- Turns a rotary table's worm shaft by hand and carries its dial.
- Datum (mm): outer face of the shaft's lock nuts, z 0, outward positive. The two nuts, 21 across flats, fill z −14 to 0.
- Shaft: 12 diameter to z 29.5, then M10 to z 42.5 for a nut on a 20 washer. Key 4 × 4 × 20, from z 6 to 26, 1.5 proud.
- Dial: 55 outside, 40 bore, 27.5 long, starting at z −7.2. It slips round for zeroing, is held by a radial set screw, and must never be clamped endwise.
- Friction ring: 30 × 42, its face at z −8, sprung outward with 75 N. Rubbing on it keeps the crank where it is left.
- Handle: M10 stud with 10 of thread and a 16 collar, 36 from the axis.
- Handle force: estimated 120 N in a full cut.
- Oily hands and chips. Yearly need: 1,500.

Besides cranking, this piece has to seat the dial and rub on the friction ring, so it is a disc with a long hub, turned in one piece from free-cutting steel and satin chromed.

The hub is clamped against the lock nut's face. Around the nuts it continues as a skirt with a 30 mm bore, which reaches the friction ring 0.8 mm beyond the dial. The dial therefore carries none of the 75 N. A 46 mm shoulder stands 0.3 mm clear of the dial's other end, so the shaft's nut can't pinch it.

The disc is 87 mm across, which leaves 2.5 mm of steel outside the M10 handle thread, and 15 mm thick, more than the stud's 10 mm of thread. A 6 mm dish sinks the washer; without it only 4 mm of shaft thread would be left for the nut.

The keyway is broached right through. At 120 N the key carries 120 × 36 / 6 = 720 N, or 30 MPa on its 24 mm² flank.

CAD program (OpenSCAD, mm):

```openscad
// Handwheel.

$fn = 180;

BOSS_END = 87;
EDGE = 0.8;
PLAY = 0.04;
FLANGE_T = 8.5;
NOSE_L = 8.5;
SHIM_T = 1;
JAM_T = 7;
WHEEL_SEAT_D = 12;
KEY_B = 4;
KEY_T2 = 1.8;
NOSE_X = BOSS_END + FLANGE_T + NOSE_L;
JAM_X = NOSE_X + SHIM_T + PLAY;
VERNIER_L = 16;
DIAL_L = 27.5;
DIAL_GAP = 0.3;
DRAG_ID = 30;
DRAG_Z = 14.5;
DISC_X = 140.5;
HANDWHEEL_D = 87;
HANDWHEEL_T = 15;
DIAL_SEAT_D = 40;
SHOULDER_D = 46;
DISH_D = 52;
DISH_DEPTH = 6;
DIAL_ROOM = 0.3;  // between the dial and the hub's shoulder, so that the handwheel's nut never clamps it to the vernier
CRANK_R = 36;
CRANK_THREAD = 10;
CRANK_SINK = 12;
HANDWHEEL_X = JAM_X + 2 * JAM_T;  // the hub is clamped against the face of the outer shaft nut, and its skirt reaches over both
HANDWHEEL_HUB_L = DISC_X - HANDWHEEL_X;
SKIRT_Z = BOSS_END + FLANGE_T + DRAG_Z + SHIM_T - HANDWHEEL_X;
HANDWHEEL_L = HANDWHEEL_HUB_L + HANDWHEEL_T;
DIAL_X = BOSS_END + FLANGE_T + VERNIER_L + DIAL_GAP;
SHOULDER_Z = DIAL_X + DIAL_L + DIAL_ROOM - HANDWHEEL_X;
eps = 0.01;

// A body of revolution about Z, from its half section as [diameter, z].
module turned(outline) {
    rotate_extrude()
        polygon([for (p = outline) [p[0] / 2, p[1]]]);
}

// A countersunk through hole, going up from its wide end at z = 0.
module countersunk_hole(d, sink_d, length) {
    sink = (sink_d - d) / 2;  // 90 degree countersink
    translate([0, 0, -eps]) {
        cylinder(d = d, h = length + 2 * eps);
        cylinder(r1 = sink_d / 2 + eps, r2 = d / 2, h = sink + eps);
    }
}

HANDWHEEL_SKIRT = [[WHEEL_SEAT_D, 0], [DRAG_ID, 0], [DRAG_ID, SKIRT_Z]];
HANDWHEEL_OUTSIDE = [
    [DIAL_SEAT_D - PLAY - 1, SKIRT_Z],
    [DIAL_SEAT_D - PLAY, SKIRT_Z + 0.5],
    [DIAL_SEAT_D - PLAY, SHOULDER_Z],
    [SHOULDER_D, SHOULDER_Z],
    [SHOULDER_D, HANDWHEEL_HUB_L],
    [HANDWHEEL_D - 2 * EDGE, HANDWHEEL_HUB_L],
    [HANDWHEEL_D, HANDWHEEL_HUB_L + EDGE],
    [HANDWHEEL_D, HANDWHEEL_L - EDGE],
    [HANDWHEEL_D - 2 * EDGE, HANDWHEEL_L]
];
HANDWHEEL_DISH = [
    [DISH_D, HANDWHEEL_L],
    [DISH_D - 2 * DISH_DEPTH, HANDWHEEL_L - DISH_DEPTH],
    [WHEEL_SEAT_D, HANDWHEEL_L - DISH_DEPTH]
];

module wheel() {
    difference() {
        turned(concat(HANDWHEEL_SKIRT, HANDWHEEL_OUTSIDE, HANDWHEEL_DISH));

        // keyway
        translate([0, -KEY_B / 2, -eps])
            cube([WHEEL_SEAT_D / 2 + KEY_T2, KEY_B, HANDWHEEL_L + eps]);

        // crank hole
        translate([CRANK_R, 0, HANDWHEEL_HUB_L])
            countersunk_hole(CRANK_THREAD, CRANK_SINK, HANDWHEEL_T);
    }
}

wheel();
```
